We need the water line for a cold plate that cools two RF amplifiers. The plate is 213 mm wide, 426 long and 16 thick. Measure x from its centreline and y back from its front edge.

- Heat: 810 W from each of two transistors at x = ±50, y = 130.5; about 300 W from a supply below, y = 40 to 240.
- Ends: compression connectors for 3/8 inch tube, 13.5 mm deep, facing rearwards at x = 75 (in) and x = 25 (out). The line ends at y = 446.5, with its axis 10 mm below the top face.
- Keep clear of a slot 35 wide and 9 long at x = 0, y = 246, and of screws in columns at x = ±11, ±89 and ±96.

Water: 7.5 L/min at 5 to 35 C, under 3 m/s, 15 bar proof. No joint may lie inside the plate, because live parts hang below. 500 a year.

No joint inside the plate means one continuous line, so I bend it from a single length of copper tube, 9.53 x 0.8 mm. The bore of 7.93 mm gives 2.5 m/s at 7.5 L/min. At 15 bar the wall sees 1.5 x 7.93 / 1.6 = 7.4 MPa.

The line makes four passes, at x = ±25 and ±75, so each transistor has water 25 mm to either side. These passes also run between the screw columns and leave 2.7 mm between tube and slot.

All bends have a 25 mm radius, 2.6 diameters: three half turns and two right angles, made with one bending tool. The last pass returns along x = -75 and crosses behind the amplifiers to the outlet. The shortest straight between bends is 50 mm, which leaves the bender room to grip. Both ends run straight for more than 50 mm, so the connectors seat on round tube.

CAD program (OpenSCAD, mm):

```openscad
// Water tube. Here y = 0 lies 7.5 mm in front of the plate's front edge, and z = 0 on the tube's axis.

$fn = 96;

TUBE_D = 9.53;
TUBE_WALL = 0.8;
TUBE_R = 25;
TUBE_FRONT = 100;
TUBE_TURN = 320;
TUBE_CROSS = 375;
TUBE_END = 454;
WATER_OUT = TUBE_R;
WATER_IN = 3 * TUBE_R;
eps = 0.01;

// Path points are [x, y, direction of the left-hand normal].
function bend(centre, start, turn) =
    let (steps = ceil(abs(turn) * $fn / 360))
    [for (i = [0 : steps])
        let (a = start + turn * i / steps)
        [centre.x + TUBE_R * cos(a),
         centre.y + TUBE_R * sin(a),
         turn > 0 ? a + 180 : a]];

// Four passes, two under each amplifier; the last crosses behind the amplifiers to the outlet.
function water_path(end) = concat(
    [[WATER_IN, end, 0]],
    bend([2 * TUBE_R, TUBE_FRONT], 0, -180),
    bend([0, TUBE_TURN], 0, 180),
    bend([-2 * TUBE_R, TUBE_FRONT], 0, -180),
    bend([-WATER_IN + TUBE_R, TUBE_CROSS - TUBE_R], 180, -90),
    bend([WATER_OUT - TUBE_R, TUBE_CROSS + TUBE_R], 270, 90),
    [[WATER_OUT, end, 180]]
);

// Round bar of radius r along a flat path.
module sweep_circle(r, path) {
    n = $fn;
    last = len(path) - 1;
    points = [
        for (p = path, j = [0 : n - 1])
            let (t = 360 * j / n)
            [p[0] + r * cos(t) * cos(p[2]),
             p[1] + r * cos(t) * sin(p[2]),
             r * sin(t)]
    ];
    sides = [
        for (i = [0 : last - 1], j = [0 : n - 1])
            let (k = (j + 1) % n)
            [i * n + j, (i + 1) * n + j, (i + 1) * n + k, i * n + k]
    ];
    caps = [
        [for (j = [0 : n - 1]) j],
        [for (j = [0 : n - 1]) last * n + n - 1 - j]
    ];
    polyhedron(points = points, faces = concat(sides, caps), convexity = 10);
}

module tube() {
    difference() {
        sweep_circle(TUBE_D / 2, water_path(TUBE_END));
        sweep_circle(TUBE_D / 2 - TUBE_WALL, water_path(TUBE_END + eps));
    }
}

tube();
```
